In each pole of a 1000 A switch, eight live contact fingers sit on an insulating carrier that swings 17°. This leg closes the carrier's left flank and gives it its pivot.

Places are mm behind/above the pivot axis, contacts closed; depths run outward from the flank.
- Pivot: a 16 mm bore, split through its axis, from 10.5 to 16.5 deep. The chamber wall stands at 10.5.
- Carrier: a pocket 5.6 × 12.1, 4.3 deep, at 2.5/70; M4 threads at 1/58 and 1/82.
- Finger pin: 7.9 diameter at 20/70, ending 5 deep.
- Finger stack: ends 1.9 inside the flank and needs 0.4 of play.
- Finger comb: an ear 12 × 1.5 at 6/111.75, reaching 3.5 deep.
- A fault pushes the carrier forward with an estimated 5.6 kN, at about the finger pin's height. The drive's link, pinned to the carrier at -16/77.5, takes most of it; allow 0.5 kN on this pivot.
- Arcs burn close above. 10,000 operations.
- 8000 a year.

The leg stands beside live fingers and under an arc, so it must insulate and mustn't melt. I press it from BMC, a thermoset; 8000 a year carry the mould. The mould parts at the flat inner face, and the sides have draft.

- The pivot is a 15.8 mm stub moulded in one with the leg. With 0.5 kN about 3 mm from its root, it bends to 500 × 3 / 380 = 4 MPa. The same force bends the leg more where it is hollowed, 45 mm above the pivot: 500 × 45 / 1250 = 18 MPa, still far below the 80 MPa or more at which BMC breaks in bending. A 20 mm collar round it stops 0.3 mm short of the chamber wall and keeps the carrier central.
- A 5.5 × 12 key enters the carrier's pocket, so the two M4 screws only clamp. Their heads sink into the 8.5 mm thickness.
- A 1.5 mm boss round the finger pin leaves the stack its 0.4 mm of play. The pin's hole is blind, which holds the pin endways without clips.
- A slot 12.4 × 1.9 traps the comb's ear.
- The outer face is hollowed to half thickness between stub and screws, which avoids a thick lump that would cure slowly.

CAD program (CadQuery, mm):

```python
"""Left leg."""

import math
import cadquery as cq

DRAFT = 0.5
ROOM_HALF = 41.5
CARRIER_PIVOT = (100, 80)
FINGER_PIN = (120, 150)
CARRIER_HALF = 31
CARRIER_TOP = 191
LEG_T = 8.5
LEG_SCREWS, LEG_SEAT = [(101, 138), (101, 162)], 4.5
FINGER_PIN_L = 72
STUB_D = 16
GUIDE_Y = 106
LEG_BOSS = 1.5
LEG_KEY, LEG_KEY_W, LEG_KEY_H, LEG_KEY_L = (102.5, 150), 5.5, 12, 4
COMB_T = 1.5
COMB_EAR = 12
PIN_D = 8
PLAY = 0.2


def side(x):
    """The side view (y, z) at x. The carrier's pivot lies on the x axis of the part."""
    return cq.Workplane("YZ", origin=(x, -CARRIER_PIVOT[0], -CARRIER_PIVOT[1]))


def hull(plane, rounds):
    """An outline whose sides are tangent to the rounds (place, radius), which are listed counter-clockwise."""
    normals = []
    for (a, ra), (b, rb) in zip(rounds, rounds[1:] + rounds[:1]):
        way = math.atan2(b[1] - a[1], b[0] - a[0])
        normals.append(way - math.acos((ra - rb) / math.dist(a, b)))
    outline = plane
    for k, ((y, z), radius) in enumerate(rounds):
        start, wrap = normals[k - 1], (normals[k] - normals[k - 1]) % (2 * math.pi)
        first, crown, last = [
            (y + radius * math.cos(start + wrap * part), z + radius * math.sin(start + wrap * part))
            for part in (0, 0.5, 1)
        ]
        outline = outline.lineTo(*first) if k else outline.moveTo(*first)
        outline = outline.threePointArc(crown, last)
    return outline.close()


def make_right_leg():
    """Its inner face is x = 0. The hollow stub turns in the seam of the casing, a key takes the shear off the screws both ways, and a boss ends the stack of fingers."""
    rounds = [(CARRIER_PIVOT, 11), (FINGER_PIN, 10), ((112, CARRIER_TOP), 6), ((100, CARRIER_TOP), 6)]
    panel = [((102.5, 100), 7), ((114, 125), 4), ((100, 125), 4)]
    key = cq.Sketch().rect(LEG_KEY_W, LEG_KEY_H).vertices().fillet(1)
    pin_depth = LEG_BOSS + FINGER_PIN_L / 2 - CARRIER_HALF + PLAY
    return (
        hull(side(0), rounds).extrude(LEG_T, taper=1)
        .cut(hull(side(LEG_T), panel).extrude(-LEG_T / 2, taper=3))
        .union(side(LEG_T).moveTo(*CARRIER_PIVOT).circle(10).extrude(ROOM_HALF - CARRIER_HALF - 0.3 - LEG_T))
        .union(side(LEG_T).moveTo(*CARRIER_PIVOT).circle((STUB_D - 0.2) / 2).extrude(7.5, taper=DRAFT))
        .cut(side(0).moveTo(*CARRIER_PIVOT).circle(3).extrude(LEG_T + 3, taper=1))
        .union(side(0).center(*LEG_KEY).placeSketch(key).extrude(-LEG_KEY_L, taper=1))
        .union(side(0).moveTo(*FINGER_PIN).circle(PIN_D).extrude(-LEG_BOSS, taper=1))
        .cut(
            side(0).moveTo(GUIDE_Y, CARRIER_TOP + 0.8)
            .rect(COMB_EAR + 2 * PLAY, COMB_T + 2 * PLAY).extrude(4, taper=1)
        )
        .cut(side(-LEG_BOSS).moveTo(*FINGER_PIN).circle((PIN_D + 0.1) / 2).extrude(pin_depth, taper=DRAFT))
        .cut(side(LEG_T).pushPoints(LEG_SCREWS).circle(4.5).extrude(LEG_SEAT - LEG_T, taper=1))
        .cut(side(LEG_SEAT).pushPoints(LEG_SCREWS).circle(2.3).extrude(-LEG_SEAT, taper=1))
    )


piece = make_right_leg()

result = piece.mirror("YZ")
```
